A landing leg hangs below each motor of a small racing quadcopter, from an arm whose underside is 37 mm above the ground. With the motor's axis as datum and u outward, two M3 motor screws at (5.7, 5.7) and (6.7, −6.7) mm are free for it. Two more, at (−6.7, 6.7) and (−5.7, −5.7), hold a neighbouring cover's 1.5 mm seat against the arm; their heads reach 3.15 mm down and should be shielded. That cover leaves inward, 9.6 mm wide at u = −15. The leg ends in a soft foot whose socket runs from 12 to 3.5 mm above the ground, tapering from 9.85 × 2.75 to 8.25 × 2.55 mm, with two 3 mm pips facing each other at 7 mm. A fall sends 270 N up the leg. 8,000 a year.

The leg has to shield screws, carry a thrust and hold a foot in one light piece, so it is moulded in glass-filled nylon.

Its top is a cup 30 mm across. With 5.3 mm depth and a 1.8 mm floor, 3.5 mm is left inside, which clears the neighbour's screw heads. A gap 10.4 mm wide in the rim lets the cover's seat pass. The leg's own screws sit in 6.2 mm pockets, and 4.5 mm holes take brass sleeves so that no nylon is clamped.

Below, a blade tapers from 19 × 3.5 to 13 × 3 mm, with a thicker haunch under the cup. Panels thin it to a 2.4 mm web with two windows, which saves weight.

The tenon is 0.15 mm over the socket, for grip, and a 3 mm cross hole catches the pips. Beside that hole 270 / 16.8 mm² = 16 MPa is low for this nylon; the cup's bending is to be tested.

The part in CadQuery (millimetres):

```python
"""Leg. The origin lies on the motor's axis at the arm's underside, 37 mm above the ground; x runs along u, z up."""

import math
import cadquery as cq

PLATE_T = 1.5
ARM_POST_H = 16
BELLY_Z = 19.5
FLOOR_Z = BELLY_Z + PLATE_T
ARM_Z = FLOOR_Z + ARM_POST_H
MOTOR_CROSS = (16, 19)  # the standard cross of four M3 on a 22 mm motor
MOTOR_HOLES = [(MOTOR_CROSS[k % 2] / 2, 45 + 90 * k) for k in range(4)]
NECK_HALF = 5.2
SEAT_T, LIMITER_D = 1.5, 4.5  # brass sleeves carry the motor screws' clamp through the plastic seats
CUP_R, CUP_DEPTH, CUP_WALL, CUP_FLOOR = 15, 5.3, 1.3, 1.8
LEG_U, LEG_W, LEG_T = -4.2, (19, 13), (3.5, 3)
LEG_WINDOWS, LEG_WINDOW = (25.8, 19.2), (3, 5)
FOOT_H = 12
FOOT_SOLE = 3.5
TENON_W, TENON_T = (10, 8.4), (2.9, 2.7)
CATCH_Z = 7
CATCH_D = 3


def polar(radius, angle):
    return radius * math.cos(math.radians(angle)), radius * math.sin(math.radians(angle))


def outline(corners):
    """A sketch through corners (x, y) or (x, y, radius)."""
    points = [c[:2] for c in corners]
    sketch = cq.Sketch().polygon(points + points[:1])
    for x, y, radius in (c for c in corners if len(c) == 3):
        sketch = sketch.reset().vertices(cq.selectors.NearestToPointSelector((x, y, 0))).fillet(radius)
    return sketch.reset()


def about_y(half):
    """The corners of an outline whose +x half is given."""
    return half + [(-c[0], *c[1:]) for c in reversed(half) if c[0]]


def about_x(half):
    """The corners of an outline whose +y half is given."""
    return half + [(c[0], -c[1], *c[2:]) for c in reversed(half) if c[1]]


def lathed(corners):
    """A round piece from its half section (radius, height)."""
    return cq.Workplane("XZ").placeSketch(outline(corners)).revolve(360, (0, 0, 0), (0, 1, 0))


def cup(inset):
    floor = inset * CUP_FLOOR / CUP_WALL - CUP_DEPTH
    return lathed([(0, 0), (CUP_R - inset, 0), (CUP_R - 0.4 - inset, 0.6 * inset - 2.7, 3 - inset), (CUP_R - 4 - inset / 3, floor, 4 - inset), (0, floor)])


def taper(top, bottom):
    """A tapered bar about the leg's line; each end is (z, thickness, width)."""
    ends = [
        outline(about_x([(t / 2, w / 2, 0.6), (-t / 2, w / 2, 0.6)])).moved(cq.Location(cq.Vector(LEG_U, 0, z)))
        for z, t, w in (top, bottom)
    ]
    return cq.Workplane("XY").placeSketch(*ends).loft(ruled=True)


LEG_SCREWS = [polar(*hole) for hole in (MOTOR_HOLES[0], MOTOR_HOLES[3])]
LEG_WEB, LEG_PANEL = 2.4, [(5.6, -7.5, 1), (3.6, -23.5, 1)]
SCREW_POCKET = 6.2


def screw_cones(bottom_radius, top_radius, top):
    """Cones of the cup's depth on the leg's screws, hanging from height top."""
    cone = cq.Solid.makeCone(bottom_radius, top_radius, CUP_DEPTH, cq.Vector(0, 0, top - CUP_DEPTH))
    return cq.Workplane("XY").pushPoints(LEG_SCREWS).eachpoint(lambda loc: cone.moved(loc))


ankle = FOOT_H - ARM_Z
leg = (
    cup(0)
    .union(taper((0.5 - CUP_DEPTH, LEG_T[0], LEG_W[0]), (ankle, LEG_T[1], LEG_W[1])))
    .union(taper((1 - CUP_DEPTH, LEG_T[0] + 3, LEG_W[0]), (-1.5 - CUP_DEPTH, LEG_T[0] - 0.2, LEG_W[0] - 1)))  # haunch
    .union(taper((ankle, TENON_T[0], TENON_W[0]), (FOOT_SOLE - ARM_Z, TENON_T[1], TENON_W[1])))
    .cut(cup(CUP_WALL))
)

# screw bosses and a cross rib
inside = (
    cq.Workplane("XZ")
    .polyline([(-1.1, 0), (-0.1, 0), (0, -CUP_DEPTH), (-1.2, -CUP_DEPTH)])
    .close()
    .extrude(CUP_R, both=True)
    .union(screw_cones(SCREW_POCKET / 2 + 1.1, SCREW_POCKET / 2 + 1, 0))
    .intersect(cup(CUP_WALL / 2))
)
leg = (
    leg.union(inside)
    .cut(screw_cones(SCREW_POCKET / 2 + 0.05, SCREW_POCKET / 2, -SEAT_T))
    .cut(cq.Workplane("XY").pushPoints(LEG_SCREWS).circle(LIMITER_D / 2).extrude(-CUP_DEPTH))
)

# the neighbouring cover's seat passes here
leg = leg.cut(cq.Workplane("XY", origin=(-CUP_R, 0, 0)).rect(7, 2 * NECK_HALF).extrude(-(SEAT_T + 0.1)))

for side in (-1, 1):
    leg = leg.cut(
        cq.Workplane("YZ", origin=(LEG_U + side * LEG_WEB / 2, 0, 0))
        .placeSketch(outline(about_y(LEG_PANEL)))
        .extrude(side * 2)
    )

leg = leg.cut(
    cq.Workplane("YZ", origin=(LEG_U, 0, 0))
    .pushPoints([(0, z - ARM_Z) for z in LEG_WINDOWS])
    .slot2D(LEG_WINDOW[1], LEG_WINDOW[0], 90)
    .pushPoints([(0, CATCH_Z - ARM_Z)])
    .circle(CATCH_D / 2)
    .extrude(LEG_WEB, both=True)
)

result = leg
```
